- Carries the magnetic flux through the rotor of a four-pole induction motor in a bench air pump.
- Around it: a stator 50 mm long with a 52.6 mm bore. The air gap is 0.3 mm.
- Inside it: a steel shaft with a ground seat of 17.04 mm, 50 mm long.
- An aluminium cage is cast through it afterwards. Its bars need at least 400 mm² of section in total, and no metal may run out into the air gap.
- Flux a pole: 1.12 mWb.
- Speed is about 1,575 rpm under load. Crank torque peaks at no more than 4.8 N·m.
- It should start smoothly from any position.
- One a pump, 10,000 a year.

Flux and cast aluminium share this section. Twenty-two slots of about 19 mm² give the cage 416 mm². They widen outward from 2.3 to 3.5 mm, which leaves teeth with parallel sides, 3.3 mm wide. With 5.5 teeth to a pole, the mean flux density is 1.12 mWb / (5.5 × 3.3 × 50 mm²), or 1.2 T.

The core is stacked from stamped 0.5 mm electrical steel, which keeps eddy currents small. The slots are closed, so the cast metal stays out of the air gap. The outside is ground true to 52 mm after stacking, and this leaves bridges of 0.5 mm over the slots. Thin bridges leak little flux past the bars.

The stack is skewed by one slot, 16.4° from end to end, so no tooth lines up with a pole edge over its whole length and the rotor does not lock there.

The 17 mm bore is 0.04 mm tight on the shaft and needs no key.

The part in build123d (millimetres):

```python
"""Rotor core, finished. outside and inside are the stock that the stamped stack has on each radius; here they are 0."""

from functools import cache
from build123d import *

STACK = 50
ROTOR_D = 52
BARS = 22
BAR_ENDS, SKEW = ((19.6, 1.15), (23.75, 1.75)), 360 / BARS  # distance from the axis, radius
ROTOR_BORE = 17
CUT = Mode.SUBTRACT


@cache
def rotor_bars():
    """Skewed by one slot over the stack."""
    with BuildSketch(Plane.XY.offset(-STACK / 2)) as slot:
        (r0, w0), (r1, w1) = BAR_ENDS
        Polygon((r0, -w0), (r1, -w1), (r1, w1), (r0, w0), align=None)
        for r, radius in BAR_ENDS:
            with Locations((r, 0)):
                Circle(radius)
    bar = Solid.extrude_linear_with_rotation(slot.sketch.face(), (0, 0, -STACK / 2), (0, 0, STACK), SKEW)
    return [place * bar for place in PolarLocations(0, BARS)]


outside = 0
inside = 0

with BuildPart() as core:
    Cylinder(ROTOR_D / 2 + outside, STACK)
    Hole(ROTOR_BORE / 2 - inside)
    add(rotor_bars(), mode=CUT)

result = core.part
```
